This impeller lifts abrasive slurry from the sump of a wet blasting cabinet, turning clockwise seen from above at 1,420 rpm with up to 17 N·m; 200 are needed a year. It sits on a steel hub, a hexagon 36 mm across flats with a groove 6 mm wide and 2 mm deep round its middle, which spans 10 to 38 mm above the casing's floor. The suction eye in that floor is Ø70, the cover lies 38 mm above the floor until clamping closes the room by up to 0.5 mm, a recess in it, Ø48 and 3 mm deep, clears the hub's end, the casing's wall comes within 88 mm of the axis, and pressure behind the impeller pushes it toward the floor, while grit must be kept from the shaft's gap in the cover.

Grit at a tip speed of π × 0.168 m × 1,420 / 60 = 12.5 m/s wears hard metal, while polyurethane gives and recovers. It is cast straight over the hub, whose flats pass on the torque and whose groove locks it lengthwise; balancing follows.

Five vanes, 10 mm thick and 14.5 mm high, hang open under a Ø168 shroud and lean back against the rotation. The rim passes the casing's wall by 4 mm.

Soft vanes must not rub. They stand 2.5 mm off the floor, at least 2 mm after clamping, and the shroud is 16 mm thick so that the pressure behind it bends it little: an estimated 0.8 mm, still to be tested.

On top, five ribs 3 mm high fling grit outward, away from the shaft's gap, and run 2 mm under the cover.

The model, in build123d:

```python
"""Impeller. Semi-open, with backward vanes; it turns clockwise seen from above.

z = 0 is the vanes' lower edge, 2.5 mm above the casing's floor, and z points up to the cover.
IMPELLER_Z and HUB_Z are heights over the ground under the cabinet, where the casing's floor lies at 260.
"""

import math
from build123d import *

PZ = (0, 0, 1)


def sin(a):
    return math.sin(math.radians(a))


def cos(a):
    return math.cos(math.radians(a))


INSERT_GROOVE = (2, 6)  # depth and width
IMPELLER_Z, IMPELLER_D, IMPELLER_H, SHROUD_T, VANES, BACK_VANE_H = 262.5, 168, 30.5, 16, 5, 3  # the shroud holds the vanes off the casing's floor against the pressure behind it
VANE_LINE, VANE_T, BACK_VANE = ((38, 0), (58, 32), (78.5, 58)), 10, (52, 7)  # radius and angle at root, middle and tip
HUB_Z = 270
HUB_H = 28
HUB_D = 36
CUT = Mode.SUBTRACT


def turned(*profile):
    """A solid of revolution about z through the points (radius, z)."""
    with BuildPart() as body:
        with BuildSketch(Plane.XZ):
            Polygon(*profile, align=None)
        revolve(axis=Axis.Z)
    return body.part


def sleeve(bore, outside, low, high):
    """A plain ring about z."""
    return turned((bore / 2, low), (outside / 2, low), (outside / 2, high), (bore / 2, high))


def groove(root, low, high):
    """The room of a groove round z."""
    return sleeve(root, root + 20, low, high)


def step_from(point, length, angle):
    return (point[0] + length * cos(angle), point[1] + length * sin(angle))


def insert_groove(flats, length):
    return flats - 2 * INSERT_GROOVE[0], (length - INSERT_GROOVE[1]) / 2, (length + INSERT_GROOVE[1]) / 2


def insert_blank(flats, length):
    """A piece of hexagon bar with a groove that keys the polyurethane."""
    with BuildPart() as blank:
        with BuildSketch():
            RegularPolygon(flats / 2, 6, major_radius=False)
        extrude(amount=length)
        add(groove(*insert_groove(flats, length)), mode=CUT)
    return blank.part


hub = HUB_Z - IMPELLER_Z
with BuildPart() as impeller:
    with BuildSketch() as vanes:
        for k in range(VANES):
            with BuildLine(mode=Mode.PRIVATE):
                line = ThreePointArc(*[step_from((0, 0), radius, angle + k * 360 / VANES) for radius, angle in VANE_LINE])
            SlotArc(line, VANE_T)
    extrude(vanes.sketch, IMPELLER_H - SHROUD_T, dir=PZ)
    add(turned((0, hub), (25, hub), (29, IMPELLER_H - SHROUD_T), (IMPELLER_D / 2, IMPELLER_H - SHROUD_T), (IMPELLER_D / 2, IMPELLER_H), (0, IMPELLER_H)))
    with BuildSketch(Plane.XY.offset(IMPELLER_H)):
        with PolarLocations(IMPELLER_D / 3, VANES):
            SlotOverall(*BACK_VANE)
    extrude(amount=BACK_VANE_H)  # these keep grit from the shaft's gap in the cover
    add(Pos(0, 0, hub) * insert_blank(HUB_D, HUB_H), mode=CUT)

result = impeller.part
```
